A robot's mast folds forward for transport. You design the fixed half of its hinge, which bolts to the deck; 200 a year.

Datum: mast axis on the deck, y forward. The deck has M6 threads at (±35, −35) and (±35, 61), and 5 mm dowels at (±35, 0) standing 7 high. A sensor at (0, 49) must see metal right above it. The opening round you is ±48 wide at y −53 and narrows to ±39 at y 184; plugs begin at y 80.

The mast's foot rests on your part. Its 12 mm pin lies at y 34, 24 above that face. Its lug with linings is 51 wide. On the left a pressure plate follows: a 3 mm flange that needs 1 mm of float, and a 29.92 boss reaching out to x −38. Springs in the boss pull the pin with 4.7 kN against the right side. The hinge holds 46 N m.

A hand screw, M6, locks the foot at (0, −41); an emergency stop pulls it with 280 N.

The spring force settles the layout. If both cheeks had to bend inward to grip the lug, 4.7 kN would work on their roots at every adjustment. Here the left cheek only guides the pressure plate in a 30 mm bore, and the right one is squeezed between lining and nut, so neither bends.

The right cheek is 12.5 thick with a 12.02 bore. The left is 8.5, set back 4 for flange and float. Both are 40 wide with 12 mm corners.

The plate is 84 × 119 and 8 thick. That takes the whole 7 mm of the hand screw's thread for its 280 N, buries the dowels, and covers the sensor. It stays within the opening and short of the plugs.

I mill it from one block of 6061: cheeks welded on would have to be bored true afterwards, while these are reamed in line in a jig. It is anodised black.

CAD program (CadQuery, mm):

```python
"""Mast base."""

import cadquery as cq

CLEAR = {2.5: 2.9, 3: 3.4, 4: 4.5, 5: 5.5, 6: 6.6}
SLIP = 0.02
BASE_HALF, BASE_Y, BASE_T, BASE_SCREW_X, BASE_SCREW_Y = 42, (-51, 68), 8, 35, (-35, 61)
HINGE_Y = 34
HINGE_UP = 24
HINGE_D = 12
LUG_HALF, CHEEK_OUT, CHEEK_HALF, CHEEK_R = 24, 38, 20, 12
FRICTION_T = 1.5
PRESSER_T = 3
PRESSER_D = 30
PRESSER_FLOAT = 1
TOE_Y = -41
LINING_X = LUG_HALF + FRICTION_T
CHEEKS_X = [(LINING_X, CHEEK_OUT), (-CHEEK_OUT, -LINING_X - PRESSER_T - PRESSER_FLOAT)]

BASE_HOLES = [(side * BASE_SCREW_X, y) for side in (-1, 1) for y in BASE_SCREW_Y]
BASE_DOWELS = [(-BASE_SCREW_X, 0), (BASE_SCREW_X, 0)]


def make_mast_base():
    part = (
        cq.Workplane("XY", origin=(0, sum(BASE_Y) / 2, 0))
        .box(2 * BASE_HALF, BASE_Y[1] - BASE_Y[0], BASE_T, centered=(True, True, False))
        .edges("|Z")
        .fillet(6)
    )
    for start, end in CHEEKS_X:
        cheek = (
            cq.Workplane("XY", origin=(start, HINGE_Y - CHEEK_HALF, 0))
            .box(end - start, 2 * CHEEK_HALF, BASE_T + HINGE_UP + CHEEK_HALF, centered=False)
            .edges("|X and >Z")
            .fillet(CHEEK_R)
        )
        part = part.union(cheek)
    for d, side in ((HINGE_D + SLIP, 1), (PRESSER_D, -1)):
        bore = (
            cq.Workplane("YZ", origin=(0, HINGE_Y, BASE_T + HINGE_UP))
            .circle(d / 2)
            .extrude(side * CHEEK_OUT)
        )
        part = part.cut(bore)
    for d, holes in ((CLEAR[6], BASE_HOLES), (5 + SLIP, BASE_DOWELS), (6, [(0, TOE_Y)])):
        part = part.cut(cq.Workplane("XY").pushPoints(holes).circle(d / 2).extrude(BASE_T))
    return part


result = make_mast_base()
```
